This part joins a bought swivel castor to the nose of a robot's rocking wheel arm. The robot has one on each side, in mirrored positions; 240 a year.

From the castor's swivel axis, with x outboard and y forward:
- The castor's top, 84 × 104 mm, comes from below with M8 screws at x ±30, y ±40.
- The arm is a standing steel plate, 10 mm thick. Its lower edge rests on this part from x −10 to 0 and y −52 to +15.
- An M10 rod at x −55, y +25 pulls up with 535 N.
- A polyurethane stop, 30 mm across, lands on top at x 0, y +37.
- A chassis wall stands at x −87.
- The wheel trails by 32 mm in any direction and carries up to 1.9 kN when the robot brakes.

Everything meets this part on two parallel faces, so a flat plate will do: S235, 8 mm thick, laser-cut, welded under the arm and then tapped.

The trailing wheel and the rod set the thickness. Turned outboard, the wheel pushes up 37 mm from the arm's middle, which makes 1.9 kN × 37 mm = 70 N m. Turned inboard, it pushes up 27 mm from there, on the same side as the rod, which pulls at 50 mm: 1.9 kN × 27 mm + 535 N × 50 mm = 78 N m. The arm holds the plate over a length of only 67 mm. Over that width and 8 mm of thickness, 78 N m is 109 MPa, less than half of the 235 MPa at which the steel yields.

The plate covers the castor's top and runs on to x −69, which leaves 14 mm of steel beyond the rod's centre and 18 mm to the chassis wall. The threads go right through. The same plate, turned over, therefore fits the other side, and no left-hand version is needed.

The part in FreeCAD (millimetres):

```python
"""Front castor plate."""

import FreeCAD as App
import Part
from FreeCAD import Vector

CASTOR_PLATE_T = 8
CASTOR_AT = (265, 520)
CASTOR_TOP = (84, 104)
CASTOR_HOLES = (30, 40)
PRELOAD_AT = (210, 545)
PRELOAD_ROD = (10, 140)


def four(x, y):
    return [(x, y), (-x, y), (-x, -y), (x, -y)]


def holes(points, d):
    return [Part.makeCylinder(d / 2, CASTOR_PLATE_T + 2, Vector(x, y, -1)) for x, y in points]


def castor_plate(inboard):
    plate = Part.makeBox(
        inboard + CASTOR_TOP[0] / 2, CASTOR_TOP[1], CASTOR_PLATE_T,
        Vector(-inboard, -CASTOR_TOP[1] / 2, 0),
    )
    corners = [e for e in plate.Edges if e.BoundBox.ZLength > CASTOR_PLATE_T / 2]
    plate = plate.makeFillet(8, corners)
    return plate.cut(holes(four(*CASTOR_HOLES), 8))  # 80 x 60 castor pattern


rod = Vector(*PRELOAD_AT, 0) - Vector(*CASTOR_AT, 0)
plate = castor_plate(14 - rod.x)
plate = plate.cut(holes([(rod.x, rod.y)], PRELOAD_ROD[0]))

result = plate
Part.show(result)
```
